- Purpose: make a hollow hump under a tailplane removable, so that the motor inside can be reached.
- Datum: the hump's open aft end, on its centreline; distances run forward.
- Hump: ASA, 331 mm long. Its outside is 220 mm wide at the datum and 164 mm wide at the front, with 62 mm corners. The rim is 4.7 mm wide.
- Tailplane: flat ASA. It has pilot holes for 4.8 mm tapping screws, 15 mm deep, at 341 on the centreline, at 251 and ±99.5, and at 21 and ±119. Its motor opening is 132 mm wide.
- Aft, a fixed plate stands 14 mm behind the datum.
- Load: about 70 N of water drag at 6 knots.
- Sea water and sun; twelve a year.

The hump's thin rim can't take screws, so it needs a flat border that can. I cut this from 6 mm ASA sheet. It bonds to the hump, and grows with both neighbours as the temperature changes. It is routed with a stock cutter, so it needs no tool of its own; a laser would melt the edge and give off hydrogen cyanide. The five screw holes are drilled to 5.5 mm.

The border is a U, open aft where the fixed plate stands. It is about 30 mm wide. That puts the whole rim on the bond, with about 5 mm of border inside it, and leaves the screws outside. Their centres stand at least 10 mm from the hump, so a 9 mm head and its driver clear the wall. About 9 mm remains to the outer edge.

A 19 mm screw through 6 mm of sheet leaves 13 mm in the 15 mm pilot hole. Drag is only 14 N a screw.

The part in FreeCAD (millimetres):

```python
"""Cover flange. Bonded to the hump's rim, and screwed to the tailplane. X runs aft, and the hump's open aft end, the brief's datum, is at x = -174; z = 0 lies on the tailplane"""

import math

import FreeCAD as App
import Part
from FreeCAD import Vector

SPIDER_U = -160
COVER_T, COVER_SCREWS = 6, [(-515, 0), *((u, side * v) for u, v in ((-425, 99.5), (-195, 119)) for side in (-1, 1))]  # thickness, and the screws' places


def path(corners):
    """Lines through corners (x, y), rounded where a corner is (x, y, radius)."""
    spots, ends = [Vector(c[0], c[1], 0) for c in corners], []
    for k, (corner, spot) in enumerate(zip(corners, spots)):
        if len(corner) < 3:
            ends.append([spot])
            continue
        back = (spots[k - 1] - spot).normalize()
        on = (spots[(k + 1) % len(spots)] - spot).normalize()
        half, radius = back.getAngle(on) / 2, corner[2]
        reach = radius / math.tan(half)
        middle = (back + on).normalize() * (radius * (1 / math.sin(half) - 1))
        ends.append([spot + back * reach, spot + middle, spot + on * reach])
    edges = []
    for k, end in enumerate(ends):
        if len(end) == 3:
            edges.append(Part.Arc(*end).toShape())
        after = ends[(k + 1) % len(ends)][0]
        if (after - end[-1]).Length > 1e-6:
            edges.append(Part.LineSegment(end[-1], after).toShape())
    return Part.Wire(edges)


def outline(corners):
    return Part.Face(path(corners))


def holes(piece, d, places):
    """Holes along Z through the piece."""
    box = piece.BoundBox
    return piece.cut([Part.makeCylinder(d / 2, box.ZLength + 2, Vector(x, y, box.ZMin - 1)) for x, y in places])


aft = SPIDER_U - 14
part = outline([(aft, 130), (-525, 100, 80), (-525, -100, 80), (aft, -130), (aft, -100), (-495, -73, 52), (-495, 73, 52), (aft, 100)]).extrude(Vector(0, 0, COVER_T))
part = holes(part, 5.5, COVER_SCREWS)

result = part
Part.show(result)
```
